- Holds the coils of a flat generator between two turning magnet discs, and is filled with resin from above.
- Datum: its underside, on the axis.
- Coils: nine, 23.5 across, 7 bore, 5.2 high, at radius 35.5, every 40 degrees from 10.
- Six knurled aluminium bushes with a plain 3.2 bore, 4.5 across and 7 long, with a waist 4.2 across and 2 long at mid-height, at radius 49, every 60 degrees from 0. Screws clamp them end to end.
- Magnet faces turn at z = -1 and z = 8. Screws pass through the middle out to radius 19 during assembly.
- Loads: 1.2 N m of reaction torque, about 4 N a bush.
- The coils may reach 147 °C.
- 1,500 a year.

Nine pegs, thin walls and six embedded bushes in one piece would be slow to machine 1,500 times, so this is injection moulded. PBT with 30% glass keeps its shape at the coils' temperature.

It is an open tray, 108 across with a 40 bore that clears the passing screws by 1. Height is tight: a 1.1 floor and 5.2 of coil leave 0.7 of resin on top within 7, and 1 mm of air to the magnets on both sides. The walls are 1.3, with 1 degree of draft.

Pegs 6.8 across at the foot place the coils by their bores. They are cored from below, so their walls match the floor and don't sink.

The plastic is moulded round the bushes and fills their waists, so they can't slide. They run the full height, so the screws clamp metal and no plastic creeps. The bosses round them are 6.8 wide and run into the rim.

The part in CadQuery (millimetres):

```python
"""Stator carrier. An open tray: pegs, cored from below, place the coils; bosses at the rim are moulded round the bushes."""

from math import radians, tan
import cadquery as cq

STATOR_D = 108
STATOR_H = 7
STUD_R = 49
STUDS = 6
STATOR_BORE, STATOR_WALL, STATOR_FLOOR, STATOR_FILLET, BOSS_D, DRAFT = 40, 1.3, 1.1, 0.5, 6.8, 1
COIL_BORE = 7
COIL_H = 5.2
COIL_R = 35.5
COILS = 9
COIL_START = 10
PEG_D = COIL_BORE - 0.2
BUSH_D, BUSH_WAIST_D, BUSH_WAIST_L = 4.5, 4.2, 2  # metal through the stator, so that its screws, at 0.5 N m, clamp no plastic


def trough(wall, floor):
    """The stator's ring, drafted toward its underside; with a wall and a floor, the room inside it."""
    inner, outer, lean = STATOR_BORE / 2 + wall, STATOR_D / 2 - wall, (STATOR_H - floor) * tan(radians(DRAFT))
    ring = (
        cq.Workplane("XZ")
        .polyline([(inner + lean, floor), (outer - lean, floor), (outer, STATOR_H), (inner, STATOR_H)])
        .close()
        .revolve(360, (0, 0, 0), (0, 1, 0))
    )
    if floor:
        ring = ring.edges("<Z").fillet(STATOR_FILLET)
    return ring


def make_stator_bush():
    """The plastic grips its knurl and fills its waist, so it can neither turn nor slide."""
    end = (STATOR_H - BUSH_WAIST_L) / 2
    return (
        cq.Workplane("XY")
        .circle(BUSH_D / 2)
        .extrude(end)
        .faces(">Z")
        .workplane()
        .circle(BUSH_WAIST_D / 2)
        .extrude(BUSH_WAIST_L)
        .faces(">Z")
        .workplane()
        .circle(BUSH_D / 2)
        .extrude(end)
    )


body, room, bush = trough(0, 0), trough(STATOR_WALL, STATOR_FLOOR), make_stator_bush()
core = PEG_D / 2 - STATOR_FLOOR
spread = 2 * (STATOR_H - STATOR_FLOOR) * tan(radians(DRAFT))  # the bosses are BOSS_D wide at the top

bosses = (
    cq.Workplane("XY", origin=(0, 0, STATOR_FLOOR))
    .polarArray(STUD_R + BOSS_D / 2, 0, 360, STUDS)
    .slot2D(2 * BOSS_D + spread, BOSS_D + spread)
    .extrude(STATOR_H - STATOR_FLOOR, taper=DRAFT)
)
pegs = (
    cq.Workplane("XY", origin=(0, 0, STATOR_FLOOR))
    .polarArray(COIL_R, COIL_START, 360, COILS)
    .circle(PEG_D / 2)
    .extrude(COIL_H, taper=DRAFT)
)
cores = (
    cq.Workplane("XY")
    .polarArray(COIL_R, COIL_START, 360, COILS)
    .circle(core)
    .extrude(COIL_H, taper=DRAFT)
)
bushes = (
    cq.Workplane("XY")
    .polarArray(STUD_R, 0, 360, STUDS)
    .eachpoint(lambda place: bush.val().moved(place))
)

result = body.cut(room).union(bosses).intersect(body).union(pegs).cut(cores).cut(bushes)
```
